- Black nose of a plush dog, for children from three years.
- Datum: the outside of the face's cloth, z = 0, with the plus side outward.
- It goes through a 4.1 mm hole in two layers of cloth, 0.9 mm together.
- Behind the cloth a locking washer is pushed on. Its four spring fingers close to 4.05 mm and end 3.8 mm behind the cloth's inner face; they must catch on the nose and never let go.
- Pull to survive: 90 N, with no sharp edge afterward.
- The cloth is trimmed bare for about 9 mm round the hole, fading into fur; little of this may show.
- It should look wet and have nostrils.
- It meets the floor first when the toy falls on its face.
- Volume: 100,000 a year.

Nose and fastening are one ABS moulding, so there is no glued joint to fail under the 90 N pull. A polished mould gives the wet look without paint.

The outside is a rounded form 15.6 mm wide, 13.5 mm high and 9 mm deep, which covers most of the bare cloth. Two lower lobes with a cleft and two shallow nostrils make it a dog's nose. It has no sharp outer edge, and is hollowed from behind, since a lump this thick would sink and dull the gloss.

A 4 mm stem runs back through the cloth. Its neck is 4.7 mm long, the cloth's 0.9 plus the fingers' 3.8, and ends at a barb 0.4 mm high that the fingers spring over. Slides in the mould form this neck.

A small bore cores the stem. About 10.7 mm² remains at the neck, so 90 N gives 8 MPa.

The part in CadQuery (millimetres):

```python
"""Nose."""

import math
import cadquery as cq

DRAFT = 1


def slope(length, angle=DRAFT):
    return abs(length) * math.tan(math.radians(angle))


def turned(profile):
    """A profile of (radius, z), revolved about z."""
    return cq.Workplane("XZ").polyline(profile).close().revolve(360, (0, 0, 0), (0, 1, 0))


def dome(radius):
    mid = radius * math.sqrt(0.5)
    return (
        cq.Workplane("XZ")
        .lineTo(radius, 0)
        .threePointArc((mid, mid), (0, radius))
        .close()
        .revolve(360, (0, 0, 0), (0, 1, 0))
    )


CLOTH = 0.45
STEM_D = 4
WASHER_H = 3.8
BARB = 0.4
NOSE_W, NOSE_H, NOSE_OUT, NOSTRIL_D, NOSTRIL_AT = 15.6, 11, 9, 3, (3, 0.4)
NOSE_LOBE, NOSE_LOBE_AT = (8, 10, 8.2), (1.3, -3)
NOSE_NECK = 2 * CLOTH + WASHER_H


def barbed_stem(body, root, length):
    """It goes through the cloth, and its washer snaps over the barb"""
    r, neck = STEM_D / 2, -length
    stem = turned([(0, neck - 3.4), (r - 0.4, neck - 3.4), (r + BARB, neck - 0.5), (r + BARB, neck - 0.1), (r, neck), (r, 0), (r + BARB, 0), (r + BARB + slope(root), root), (0, root)])
    bottom, top = neck - 3.4, root - 1
    hole = turned([(0, bottom), (0.6 + slope(top - bottom), bottom), (0.6, top), (0, top)])
    return body.union(stem).cut(hole)


def egg(width, height, out):
    """Half an ellipsoid on z = 0."""
    stretch = cq.Matrix([[width / 2, 0, 0, 0], [0, height / 2, 0, 0], [0, 0, out, 0]])
    return cq.Workplane(obj=dome(1).val().transformGeometry(stretch))


nose = egg(NOSE_W, NOSE_H, NOSE_OUT)
for way in (-1, 1):  # two lobes, with a cleft between them
    nose = nose.union(egg(*NOSE_LOBE).translate((way * NOSE_LOBE_AT[0], NOSE_LOBE_AT[1], 0)))
nose = nose.cut(egg(NOSE_W - 5.6, NOSE_H - 1.4, NOSE_OUT - 3.2).translate((0, -1.2, 0)))
for way in (-1, 1):
    nostril = cq.Workplane("XY").sphere(NOSTRIL_D / 2)
    nose = nose.cut(nostril.translate((way * NOSTRIL_AT[0], NOSTRIL_AT[1], NOSE_OUT - 0.3)))
nose = barbed_stem(nose, NOSE_OUT - 3, NOSE_NECK)

result = nose
```
